Housing for two spur gear pairs between a robot's forearm and its wrist reducer; 500 a year. Datum: the reducer's joint, on the centre line; distances run back.
- Reducer: outside 242, spigot 190×34, input 62 across; four M8 on a 220 circle, above, below and at the sides.
- Closing plate: joint at 110, spigot 160×3; four M6 on a 186 circle, 20° above and below each side.
- Gears: 138 across, on centre, from 60 to 103, with a hub 44 across up to 107.
- Pinions: 38 across, 84 above and below centre, teeth from 59 to 104; front bearings 15×32×9 from 47.
- Twenty M10 tie screws pass through on the 220 circle, in four groups of five, 13° apart, centred on the diagonals. An 8 mm dowel at radius 110, at the arm's right and level with the centre, lines up the plate.
- Oil-tight when off the arm; can be filled and drained.
- 4 kN m twist, 6 kN m bending.

What sets the shape is the pinions, which reach 103 mm from the centre of a 242 mm case. The gear room is therefore a 160 mm bore with two pockets of 41 mm, which leave 1.5 mm round the pinions and 16.5 mm of wall outside. The tie screws' groups leave those two places free.

A356, sand-cast and turned, keeps the arm's end light. A 20 mm web parts the gears from the reducer. The pinions' bearings sit 9 mm deep in it, with 9 mm of metal behind their reliefs. Its 72 mm opening clears the reducer's input by 5 mm, and two 8 mm holes let oil pass.

The rear joint is metal to metal, so the tie screws' clamping isn't lost in a gasket. An O-ring groove, 3.4 wide and 1.9 deep, runs round the gear room and both pinions. Bending adds 4 × 6 kN m / (20 × 0.22 m) = 5.5 kN to the worst screw. Two M16 plugs serve for filling and draining.

CAD program (FreeCAD, mm):

```python
"""Gearcase. Z runs back from the wrist's centre, so the reducer's joint is at Z = 310; X points to the arm's left, Y down."""

import math
import FreeCAD as App
import Part
from FreeCAD import Vector

TIGHT = 0.02  # off the diameter of a pressed bearing's seat
PLAY = 0.1  # on the diameter of the bore for the reducer's spigot
O_RING_DEPTH = 1.9
O_RING_GROOVE = 3.4
LEAD_IN = 0.5
ARM_D = 242
WRIST_BODY_D = 190
WRIST_MODULE = 2
WRIST_PINION_TEETH = 17
WRIST_GEAR_TEETH = 67
SHAFT_OFFSET = WRIST_MODULE * (WRIST_PINION_TEETH + WRIST_GEAR_TEETH) / 2
GEARCASE_X = -420
GEAR_FLOOR_X = -366
A4_FACE_X = -310
GEAR_ROOM_D = 160
PITCH = {6: 1, 8: 1.25}
CLEARANCE = {10: 11}
B6002_OUTSIDE, B6002_WIDTH = 32, 9
DOWEL_D = 8  # ISO 8734
LEFT, DOWN = Vector(1, 0, 0), Vector(0, 1, 0)
FORWARD, BACK = Vector(0, 0, -1), Vector(0, 0, 1)


def ring(z, count, circle, start):
    """Places on a pitch circle."""
    angles = [math.radians(start + 360 * k / count) for k in range(count)]
    return [Vector(circle / 2 * math.cos(a), circle / 2 * math.sin(a), z) for a in angles]


def lobed(circles, inset=0):
    """A face round circles (u, v, radius), anticlockwise."""
    centres = [Vector(u, v, 0) for u, v, _ in circles]
    radii = [r - inset for _, _, r in circles]
    count = len(circles)
    sides = []
    for k in range(count):
        n = (k + 1) % count
        way = centres[n] - centres[k]
        gap = way.Length
        way.normalize()
        out = way.cross(Vector(0, 0, 1))
        lean = (radii[k] - radii[n]) / gap
        sides.append(way * lean + out * math.sqrt(1 - lean ** 2))
    edges = []
    for k in range(count):
        n = (k + 1) % count
        come, go = sides[k - 1], sides[k]
        middle = come + go
        middle.normalize()
        start, tip, end = (centres[k] + w * radii[k] for w in (come, middle, go))
        edges.append(Part.Arc(start, tip, end).toShape())
        edges.append(Part.LineSegment(end, centres[n] + go * radii[n]).toShape())
    return Part.Face(Part.Wire(edges))


def spun(corners):
    """A section of corners (radius, z) revolved about Z."""
    points = [Vector(r, 0, z) for r, z in corners]
    face = Part.Face(Part.makePolygon(points + points[:1]))
    return face.revolve(Vector(0, 0, 0), Vector(0, 0, 1), 360)


def drilled(place, way, d, depth, thread=0, pitch=0):
    """What a drill and a tap take away, going that way from the place; thread: its depth."""
    core = round(d - pitch + 0.001, 1) if thread else d
    section = [(0, 0), (d / 2, 0)]
    if thread:
        section += [(d / 2, thread), (core / 2, thread)]
    section += [(core / 2, depth), (0, depth + 0.3 * core)]
    tool = spun(section)
    tool.Placement = App.Placement(place, App.Rotation(Vector(0, 0, 1), way))
    return tool


def threaded(place, way, size, depth, pitch=None):
    pitch = pitch or PITCH[size]
    return drilled(place, way, size, depth + math.ceil(2.5 * pitch), depth, pitch)


def tapped(places, way, size, length, grip):
    depth = math.ceil(length - grip + 2 * PITCH[size])
    return [threaded(p, way, size, depth) for p in places]


def spotted(place, way, d, size, depth, pitch=None, high=6):
    """A tapped hole in a spot face."""
    return [Part.makeCylinder(d / 2, high, place - way * high, way), threaded(place, way, size, depth, pitch)]


WRIST_CIRCLE = 220
PINION_AXES = [Vector(0, -SHAFT_OFFSET, 0), Vector(0, SHAFT_OFFSET, 0)]  # the upper pinion, then the lower: Y points down
SMALL_SEAT = B6002_OUTSIDE - TIGHT
GEARCASE_FACE = -A4_FACE_X
GEAR_FLOOR = -GEAR_FLOOR_X
GEARCASE_END = -GEARCASE_X

# turned contours (diameter, z)
OUTSIDE = [(ARM_D - 2, GEARCASE_FACE), (ARM_D, GEARCASE_FACE + 1),
           (ARM_D, 350), (ARM_D - 2, 350), (ARM_D - 2, 353), (ARM_D, 353),
           (ARM_D, GEARCASE_END - 1), (ARM_D - 2, GEARCASE_END)]
SPIGOT_BORE = WRIST_BODY_D + PLAY
INSIDE = [(SPIGOT_BORE + 2 * LEAD_IN, GEARCASE_FACE), (SPIGOT_BORE, GEARCASE_FACE + LEAD_IN), (SPIGOT_BORE, 346),
          (72 + 2 * LEAD_IN, 346), (72, 346 + LEAD_IN), (72, GEAR_FLOOR - LEAD_IN), (72 + 2 * LEAD_IN, GEAR_FLOOR),
          (GEAR_ROOM_D, GEAR_FLOOR), (GEAR_ROOM_D, GEARCASE_END - LEAD_IN), (GEAR_ROOM_D + 2 * LEAD_IN, GEARCASE_END)]
case = spun([(d / 2, z) for d, z in OUTSIDE + INSIDE[::-1]])

cuts = []
for axis in PINION_AXES:
    cuts.append(Part.makeCylinder(41 / 2, GEARCASE_END - GEAR_FLOOR, axis + Vector(0, 0, GEAR_FLOOR)))
    cuts.append(Part.makeCylinder(SMALL_SEAT / 2, B6002_WIDTH, axis + Vector(0, 0, GEAR_FLOOR - B6002_WIDTH)))
    cuts.append(Part.makeCylinder(27 / 2, 2, axis + Vector(0, 0, GEAR_FLOOR - B6002_WIDTH - 2)))

# wrist screws
for k in range(-2, 3):
    for p in ring(GEARCASE_FACE, 4, WRIST_CIRCLE, 45 + 13 * k):
        cuts.append(Part.makeCylinder(CLEARANCE[10] / 2, GEARCASE_END - GEARCASE_FACE, p))

# oil plugs
for way, depth in ((LEFT, 40), (DOWN, 22)):
    place = way * (ARM_D / 2 - 4) + Vector(0, 0, 392)
    cuts += spotted(place, way * -1, 24, 16, 16, 1.5)
    cuts.append(drilled(place, way * -1, 8, depth))

# A4 case screws, then motor plate screws
cuts += tapped(ring(GEARCASE_FACE, 4, WRIST_CIRCLE, 0), BACK, 8, 40, 24)
for start in (-20, 20):
    cuts += tapped(ring(GEARCASE_END, 2, 186, start), FORWARD, 6, 30, 20)

# oil ways
cuts += [drilled(Vector(x, 0, GEAR_FLOOR), FORWARD, 8, 22) for x in (-58, 58)]

# wrist dowel
cuts.append(drilled(Vector(-WRIST_CIRCLE / 2, 0, GEARCASE_END), FORWARD, DOWEL_D, 14))

for tool in cuts:
    case = case.cut(tool)

CORD_LINE = [(0, 0, GEAR_ROOM_D / 2 + 4), (0, SHAFT_OFFSET, 24.5), (0, 0, GEAR_ROOM_D / 2 + 4), (0, -SHAFT_OFFSET, 24.5)]  # the joint is metal to metal, with an O-ring round gears and pinions
deep = Vector(0, 0, O_RING_DEPTH)
groove = lobed(CORD_LINE, -O_RING_GROOVE / 2).extrude(deep).cut(lobed(CORD_LINE, O_RING_GROOVE / 2).extrude(deep))
groove.translate(Vector(0, 0, GEARCASE_END - O_RING_DEPTH))

result = case.cut(groove).removeSplitter()
Part.show(result)
```
